Background: a film unit travels up and down a mast. This post is its backbone and bolts to the trolley in the mast. Heights are from the post's foot, depths rearward from the trolley's face.

- Trolley: 110 mm wide, with M10 threads 30 mm each side of the centre, at heights 310 and 527. Their screws go in from the rear.
- An 8 mm steel base plate is welded in at the foot, and an 8 mm steel shelf with its top at 586.
- A gear cover begins 40 mm behind the trolley's face.
- Two M4 cable mounts go on the left side, at 310 and 492, and an M8 screw on the centreline at 608.
- The whole unit with its film roll weighs 64 kg, centred 170 mm behind the trolley's face. The 20 kg roll sits 250 mm to the left.
- It is lifted all day, so weight counts. 200 a year.

Screws that go in from the rear decide the section: a channel with its back on the trolley and its open side to the rear, where a key reaches all four. It is 110 mm wide like the trolley, and 38 mm deep, 2 mm short of the gear cover.

The weight asks for 64 kg x 170 mm, about 107 N m. The channel, of 3 mm S235, has a section modulus of 2.3 cm³ at its rear edges, so even one section carrying everything sees 46 MPa. The bolt pairs, 217 mm apart, take about 490 N each from that moment.

An open channel twists easily. The base plate and shelf are welded between its sides, and the top, at 626 mm, is folded over and welded shut.

The trolley holes are 11 mm. The cable mounts get self-clinching nuts, as the sides are too thin to tap, and a 9 mm hole takes the M8 screw. Laser and brake make it from one blank.

CAD program (CadQuery, mm):

```python
"""Carriage post.

x runs to the rear, with the trolley's face at x = 168, y runs to the right, and z = 0 is the post's foot.
BASE_Z, POST_BOLT_Z, CLIP_Z and LASH_Z are heights from the floor, which lies 250 below the foot.
"""

import math
import cadquery as cq

SIDES = (-1, 1)  # left, right
CLEAR = {3: 3.4, 4: 4.5, 5: 5.5, 6: 6.6, 8: 9, 10: 11, 12: 13.5}  # ISO 273 medium
CLINCH = {3: (4.2, 6.3, 1.5), 4: (5.4, 7.9, 2), 5: (6.4, 8.7, 2), 6: (8.7, 11, 4)}  # self-clinching nuts: hole, body, height
TROLLEY_HALF = 55
POST_X, POST_T, POST_H, POST_BOLT_Y, POST_BOLT_Z = (168, 206), 3, 626, 30, (560, 777)
BASE_Z = 250
CLIP_Z = (560, 742)
LASH_Z = 858

front, rear = POST_X
half = TROLLEY_HALF
bend = 2 * POST_T  # outside radius; the inside radius is POST_T
weld = POST_T + 0.1  # setback of the panels at an open corner
side_h = POST_H - weld
bend_x, bend_z = front + bend, POST_H - bend

# Front and sides, folded from one sheet
inside = (
    cq.Workplane("XY", origin=(front + POST_T, 0, 0))
    .box(rear - front - POST_T, 2 * (half - POST_T), side_h, centered=(False, True, False))
    .edges("|Z and <X")
    .fillet(POST_T)
)
post = (
    cq.Workplane("XY", origin=(front, 0, 0))
    .box(rear - front, 2 * half, side_h, centered=(False, True, False))
    .edges("|Z and <X")
    .fillet(bend)
    .cut(inside)
)

# The front ends where the top's bend begins
post = post.cut(
    cq.Workplane("XY", origin=(front, 0, bend_z)).box(bend, 2 * half, bend, centered=(False, True, False))
)

# Top, with its bend between the side bends and open corners along the sides
c = math.sqrt(0.5)
top_bend = (
    cq.Workplane("XZ")
    .moveTo(front, bend_z)
    .threePointArc((bend_x - bend * c, bend_z + bend * c), (bend_x, POST_H))
    .lineTo(bend_x, POST_H - POST_T)
    .threePointArc((bend_x - POST_T * c, bend_z + POST_T * c), (front + POST_T, bend_z))
    .close()
    .extrude(half - bend, both=True)
)
top = cq.Workplane("XY", origin=(bend_x, 0, POST_H - POST_T)).box(
    rear - bend_x, 2 * (half - weld), POST_T, centered=(False, True, False)
)
post = post.union(top_bend.union(top))

# Holes in the front
post = post.cut(
    cq.Workplane("YZ", origin=(front, 0, 0))
    .pushPoints([(s * POST_BOLT_Y, z - BASE_Z) for s in SIDES for z in POST_BOLT_Z])
    .circle(CLEAR[10] / 2)
    .extrude(POST_T)
)
post = post.cut(
    cq.Workplane("YZ", origin=(front, 0, 0))
    .center(0, LASH_Z - BASE_Z)
    .circle(CLEAR[8] / 2)
    .extrude(POST_T)
)

# Clinch nut holes in the left side
post = post.cut(
    cq.Workplane("XZ", origin=(0, -half + POST_T, 0))
    .pushPoints([((front + rear) / 2 + 2, z - BASE_Z) for z in CLIP_Z])
    .circle(CLINCH[4][0] / 2)
    .extrude(POST_T)
)

result = post
```
